Design the floor that shuts a turning cast platform from below. Heights are from the platform's lower rim, upward. The opening is a bowed square of 123.4 mm with 24 mm corners and sides bowed outward to a radius of 457 mm. Inside, four M3 bosses face down at +20, at (±46, ±46). A motor unit with flat cables, 69 mm across, passes through the middle and turns with the platform. The fixed base beneath has its top at -1.5 and a ring-shaped crest, 74 mm across, at +2.4. That crest runs on a greased felt ring of 71 x 77 x 3 mm, which this part must hold so that it is squeezed to 2.6 mm. Electronics lie above, and the instrument works in splashing water from -20 to 50 °C. Each year 3,000 are needed.

The floor carries only the felt's light push, so it is a 2 mm moulding in PC-ABS. Its underside is at +0.5, 2 mm above the fixed base.

The felt's height follows from the crest: 2.4 + 2.6 puts its seat at +5. I raise the middle into a shallow roof with a 78 mm recess for the ring, and leave a 71 mm hole for the motor unit. The recess has draft and opens downward, so water runs out of it. It can't hold the ring alone, so the ring is glued in.

The bosses are far up, and solid pillars would sink in the mould. Hollow cups reach them instead: 10 mm outside at the top, 6.6 mm inside, with a 2 mm end that the screw clamps. The screw heads sit deep in the cups, with sealing washers under them.

Round the edge a lip of about 1.4 mm carries a 2 mm O-ring, squeezed to 1.6 mm against the platform's wall.

The part in build123d (millimetres):

```python
"""Platform floor. The platform's lower rim, from which the brief counts heights, lies at z = 66."""

import functools
import math
from build123d import *

PLAN = (65, 27.5, 1.5)  # base and platform
DIE_DRAFT, MOULD_DRAFT = 2, 1  # degrees, on bosses and ribs
CORD = 2
CORD_FITTED = 1.6
FELT, FELT_FITTED, FELT_SEAT_D = (71, 77, 3), 2.6, 78
COLLAR_TOP = 68.4
RIM_Z = 66
ARM_IN, ARM_LEAN = 0.6, 0.75  # the platform's side: mm drawn in at the rim, and degrees that it leans in above
ARM_WALL = 2.7
FLOOR_Z, FLOOR_WALL, FLOOR_SCREWS, FLOOR_SEAT = 66.5, 2, 46, 86
ROOF_Z = COLLAR_TOP + FELT_FITTED


def tan(degrees):
    return math.tan(math.radians(degrees))


def polar(radius, degrees):
    return radius * math.cos(math.radians(degrees)), radius * math.sin(math.radians(degrees))


def four(x, y):
    return [(x, y), (-x, y), (-x, -y), (x, -y)]


def spots(plane, points):
    return [plane.location * Pos(*p) for p in points]


def above(z):
    return Plane.XY.offset(z)


def arc(about, radius, start, end):
    return Edge.make_three_point_arc(*[Vector(about) + Vector(polar(radius, a)) for a in (start, (start + end) / 2, end)])


def bowed_arcs(shape, inset):
    """A bowed square's corner centre, corner radius, side radius, and half the angle of a side."""
    half, corner, bow = shape
    centre = half - corner - bow
    reach = (centre**2 + bow**2) / (2 * bow)
    return centre, corner - inset, reach + corner - inset, math.degrees(math.asin(centre / reach))


def bowed(shape, inset=0.0):
    """A square with bowed sides and round corners, drawn in by inset."""
    centre, corner, flank, angle = bowed_arcs(shape, inset)
    flanks = [arc(polar(shape[0] - inset - flank, a), flank, a - angle, a + angle) for a in (0, 90, 180, 270)]
    corners = [arc(polar(centre * math.sqrt(2), a + 45), corner, a + angle, a + 90 - angle) for a in (0, 90, 180, 270)]
    return Face(Wire([edge for pair in zip(flanks, corners) for edge in pair]))


plan = functools.partial(bowed, PLAN)


def stack(outline, levels, plane=Plane.XY):
    """A solid through outline(inset) at each (height, inset); a third number rounds that edge."""
    with BuildPart() as body:
        loft([plane.offset(level[0]) * outline(level[1]) for level in levels], ruled=True)
        for height, _, radius in (level for level in levels if len(level) == 3):
            fillet([e for e in body.edges() if all(abs(plane.to_local_coords(e @ t).Z - height) < 1e-4 for t in (0, 0.4))], radius)
    return body.part


def posts(plane, points, diameter, height, draft=DIE_DRAFT):
    """Drafted bosses with their tops on the plane."""
    cone = Solid.make_cone(diameter / 2 + height * tan(draft), diameter / 2, height, Plane.XY.offset(-height))
    return [place * cone for place in spots(plane, points)]


def pins(plane, points, diameter, depth):
    """Plain moulded or cut holes."""
    pin = Solid.make_cylinder(diameter / 2, depth, Plane.XY.offset(-depth))
    return [place * pin for place in spots(plane, points)]


def arm_lean(z):
    return ARM_IN + (z - RIM_Z) * tan(ARM_LEAN)


FLOOR_CORD_Z = FLOOR_Z + FLOOR_WALL + CORD / 2
FLOOR_SEAL_IN = arm_lean(FLOOR_CORD_Z) + ARM_WALL + CORD_FITTED

top, roof, cups = FLOOR_Z + FLOOR_WALL, ROOF_Z + FLOOR_WALL, four(FLOOR_SCREWS, FLOOR_SCREWS)
with BuildPart() as floor:
    add(stack(plan, [(FLOOR_Z, ARM_IN + ARM_WALL + 0.2), (top, ARM_IN + ARM_WALL + 0.35)]))
    add(stack(plan, [(top, FLOOR_SEAL_IN - 0.02), (top + 3, FLOOR_SEAL_IN + 0.04)]))  # carries the O-ring
    add(stack(plan, [(top, FLOOR_SEAL_IN + 1.4), (top + 3, FLOOR_SEAL_IN + 1.3)]), mode=Mode.SUBTRACT)
    add(posts(above(roof), [(0, 0)], FELT_SEAT_D + 2 * FLOOR_WALL, roof - top))
    add(posts(above(ROOF_Z), [(0, 0)], FELT_SEAT_D, ROOF_Z - FLOOR_Z), mode=Mode.SUBTRACT)  # seat of the felt ring
    add(posts(above(roof), [(0, 0)], FELT[0], FLOOR_WALL), mode=Mode.SUBTRACT)
    add(posts(above(FLOOR_SEAT), cups, 10, FLOOR_SEAT - top, MOULD_DRAFT))
    add(posts(above(FLOOR_SEAT - FLOOR_WALL), cups, 6.6, FLOOR_SEAT - top, MOULD_DRAFT), mode=Mode.SUBTRACT)
    add(pins(above(FLOOR_SEAT), cups, 3.4, FLOOR_WALL), mode=Mode.SUBTRACT)

result = floor.part
```
